- Needed: 1,500 a year, for the drive that rolls a robot's forearm. A motor pinion turns this wheel, and the wheel turns its countershaft.
- z = 0 is the countershaft's 15 mm shoulder. From there its seat is 12.01 mm across, with a 4 × 10 mm key, sunk 2.5 mm, from z = 2 to 12.
- A ball bearing, 12 × 28 mm, has its inner ring at z = 14 and must be held off the shoulder by the wheel.
- Pinion: 12 teeth, module 1, shift +0.4, from z = -1 to 12, at 46 mm. Ratio 80 : 12.
- In the same plane another gear of radius 35.1 mm turns 76.5 mm away.
- The wheel can be pressed on at a bench.
- Peak torque 13.3 N m, reversing, 450 rpm, oil bath. Teeth can't be ground.

The tight spot is the neighbouring gear. Eighty teeth with a shift of -0.4 give a tip radius of 40.6 mm, so 76.5 - 40.6 - 35.1 = 0.8 mm stays free.

The teeth are 10 mm wide and start at the shoulder. A 19 mm hub continues to z = 14, where it meets the bearing's inner ring and stays clear of the outer one.

That slim hub has only 1.7 mm of steel over the keyway, so the key should not work alone. The bore is ground to 11.98 mm, 0.03 mm under the shaft. At a friction of 0.12 this press fit holds more than 50 N m before the keyway's loss, against 13.3 N m.

At this size the wheel is turned from 16MnCr5 bar. It is then broached, hobbed and carburised, and the teeth stay as hardened.

CAD program (CadQuery, mm):

```python
"""Small counter wheel. The countershaft's shoulder, z = 0 in the brief, lies at z = -28 here."""

from math import acos, cos, degrees, pi, radians, sin, tan
import cadquery as cq

LEAD_IN = 0.5
PRESSURE_ANGLE, BACKLASH = 20, 0.004
KEY_WIDTH, KEY_SUNK = 4, 2.5
KEY_ROOM = 0.3
PLATE_FACE = -14
MODULE, COUNT, SHIFT = 1, 80, -0.4
START, END = -28, -18
SHAFT = 12

TIP_RADIUS = MODULE * (COUNT + 2 + 2 * SHIFT) / 2
HUB_RADIUS = 19 / 2
BORE_RADIUS = (SHAFT - 0.02) / 2


def polar(radius, angle):
    return radius * cos(radians(angle)), radius * sin(radians(angle))


def gap_flank(module, count, shift, depth=1.25):
    """One side of the gap between two involute teeth, from the root up: (radius, degrees off the gap's middle)."""
    pitch, angle = module * count / 2, radians(PRESSURE_ANGLE)
    base, root, top = pitch * cos(angle), pitch + module * (shift - depth), pitch + module * (shift + 1.05)
    at_base = (pi / 2 - 2 * shift * tan(angle) + BACKLASH / module) / count - (tan(angle) - angle)
    radii = [root + (top - root) * (k / 5) ** 1.5 for k in range(6)]
    return [(r, degrees(at_base + tan(acos(base / r)) - acos(base / r))) for r in radii]


# (radius, z) of the turned shape, with a lead-in on each edge that stands out
profile = [
    (TIP_RADIUS - LEAD_IN, START),
    (TIP_RADIUS, START + LEAD_IN),
    (TIP_RADIUS, END - LEAD_IN),
    (TIP_RADIUS - LEAD_IN, END),
    (HUB_RADIUS, END),
    (HUB_RADIUS, PLATE_FACE - LEAD_IN),
    (HUB_RADIUS - LEAD_IN, PLATE_FACE),
    (BORE_RADIUS + LEAD_IN, PLATE_FACE),
    (BORE_RADIUS, PLATE_FACE - LEAD_IN),
    (BORE_RADIUS, START + LEAD_IN),
    (BORE_RADIUS + LEAD_IN, START),
]
wheel = cq.Workplane("XZ").polyline(profile).close().revolve(360, (0, 0, 0), (0, 1, 0))

# keyway
keyway_top = SHAFT / 2 - KEY_SUNK + KEY_WIDTH + KEY_ROOM
keyway = cq.Workplane("XY", origin=(0, 0, -21)).box(keyway_top, KEY_WIDTH, 80, centered=(False, True, True))
wheel = wheel.cut(keyway)

# one tooth gap about the x axis, then all of them
side = [polar(*point) for point in gap_flank(MODULE, COUNT, SHIFT)]
other_side = [(x, -y) for x, y in reversed(side)]
gap = (
    cq.Workplane("XY", origin=(0, 0, START - 0.2))
    .moveTo(*other_side[-1])
    .lineTo(*side[0])
    .spline(side[1:], includeCurrent=True)
    .lineTo(side[-1][0] + 1, side[-1][1])
    .lineTo(side[-1][0] + 1, -side[-1][1])
    .lineTo(*other_side[0])
    .spline(other_side[1:], includeCurrent=True)
    .close()
    .extrude(END - START + 0.4)
    .val()
)
gaps = cq.Workplane("XY").polarArray(0, 180 / COUNT, 360, COUNT).eachpoint(lambda loc: gap.moved(loc))

result = wheel.cut(gaps)
```
